Locks a slide's carriage by hand, pressing on one of its guide rods.
- Datum: the rod's surface, measured outwards.
- Rod: 7 mm, hard chromed. It must not be marked, since the carriage runs over the same place.
- Carriage: tapped M5 x 0.8 from 1 to 6.5 mm; its side face is at 6.5 mm.
- Each of the two locks on a carriage should hold at least 15 N along the rod with finger torque, about 0.2 N m, and free within a turn.
- Room outside the carriage: 20 mm across, up to 20 mm from the datum.
- Used at each new setting, indoors. 6,000 a year.

Brass is softer than chrome, so the tip wears and the rod does not. C360 also turns quickly, and rod with a drawn straight knurl brings the grip with it: 42 ribs, 0.3 mm deep.

With 0.2 N m an M5 screw presses with about 200/(0.17 x 5) = 235 N. At a friction of 0.15 that holds 35 N, over twice the need.

The shank is 10.5 mm long, so with the tip on the rod the head is still 4 mm off the carriage. It can never seat first and fake a tight lock. The tip is flat, 3.8 mm across inside a 0.6 mm chamfer that also helps the thread start.

The head is 13.5 mm across and 5 mm thick, which asks 200/6.75 = 30 N at the rim, a firm pinch. Under it a neck 3.9 mm across and 2 mm long, thinner than the thread root, gives the threading tool its run-out.

The model, in build123d:

```python
"""Thumbscrew. Origin: under the head; the shank points to -z."""

from build123d import *

M5 = 5
RIB_LAND = 0.3
LOCK_D = M5
HEAD_D, HEAD_H, HEAD_EDGE = 13.5, 5, 0.4
HEAD_RIBS, HEAD_RIB_DEPTH = 42, 0.3  # the straight knurl of the drawn brass rod
SHANK_L, NECK_D, NECK_L, TIP_EDGE = 10.5, 3.9, 2, 0.6  # the flat tip bears on the rod


def rib_outline(d, ribs, depth):
    """Section of a grip: flat crests between V grooves."""
    rib = [(d / 2 - depth, -0.5), (d / 2, -RIB_LAND / 2), (d / 2, RIB_LAND / 2)]
    return [Vector(r, 0).rotate(Axis.Z, (i + share) * 360 / ribs) for i in range(ribs) for r, share in rib]


r, shank, neck = HEAD_D / 2, LOCK_D / 2, NECK_D / 2
with BuildPart() as screw:
    with BuildSketch(Plane.XY.offset(-SHANK_L)):
        Polygon(*rib_outline(HEAD_D, HEAD_RIBS, HEAD_RIB_DEPTH), align=None)
    extrude(amount=SHANK_L + HEAD_H)
    with BuildSketch(Plane.XZ):
        Polygon((0, -SHANK_L), (shank - TIP_EDGE, -SHANK_L), (shank, TIP_EDGE - SHANK_L), (shank, -NECK_L),
                (neck, -NECK_L), (neck, 0), (r - HEAD_EDGE, 0), (r - HEAD_EDGE + HEAD_H / 2, HEAD_H / 2),
                (r - HEAD_EDGE, HEAD_H), (0, HEAD_H), align=None)
    revolve(axis=Axis.Z, mode=Mode.INTERSECT)

result = screw.part
```
